I need the upright plate that closes the middle of an excavator's track frame at its front and rear ends. Measure from the swing axis and the ground. The bottom plate's upper face is at 465 mm and the top plate's underside at 705 mm. A 20 mm rib on the centre line comes out from the middle and ends 676 mm from the axis; your plate stands against that end. Two leg webs, 12 mm thick, start with the middle of their end faces at 695 mm along and 345 mm to each side, and run outward at 53° to the machine's length. Take the whole 216 kN weight as vertical shear across the plate, as if the machine hung on one corner. It gets mud and water. We build 100 machines, so 200 plates a year.

The plate has to carry shear between two horizontal plates and stop the rib's end from folding over. A flat blank of S355 does that, cut to 700 × 240 mm with no bends. The 240 mm fills the height between the plates, so all the long edges can be welded.

I make it 12 mm thick. With all 216 kN on it, the shear is 216,000 / (240 × 12) = 75 MPa, well below the roughly 205 MPa at which S355 yields in shear.

The width takes the plate out to the leg webs. A blank 676 mm wide would stop about 10 mm short of their ends, and the shear would have no upright steel to follow across that gap. The top and bottom plates, 15 mm thick, would have to carry it there. If the force spreads at 45° from the 12 mm web, a strip 12 + 2 × 15 = 42 mm wide in each plate takes 108 kN. That is 108,000 / (42 × 15) = 171 MPa on average and 1.5 times as much, 257 MPa, at mid-thickness, which is over the 205 MPa limit. So I make the blank 700 mm wide and have its upright ends welded to the leg webs over the full 240 mm, from outside, where plate and web form an open V. A weld with a 6 mm throat then carries the force at 216,000 / (240 × 6) = 150 MPa. The wider blank still drops in with square ends, about 2 mm clear of the leg webs' nearest corners, and the weld bridges that. I leave it without holes, since nothing has to pass through.

CAD program (CadQuery, mm):

```python
"""Centre cross web."""

import cadquery as cq

CLEARANCE = 450
CENTRE_TOP = 720
CENTRE_PLATE = 15
CROSS_WEB_X = 676

result = (
    cq.Workplane("YZ", origin=(CROSS_WEB_X, 0, (CLEARANCE + CENTRE_TOP) / 2))
    .rect(700, CENTRE_TOP - CLEARANCE - 2 * CENTRE_PLATE)
    .extrude(12)  # its upright ends are welded to the leg webs
)
```
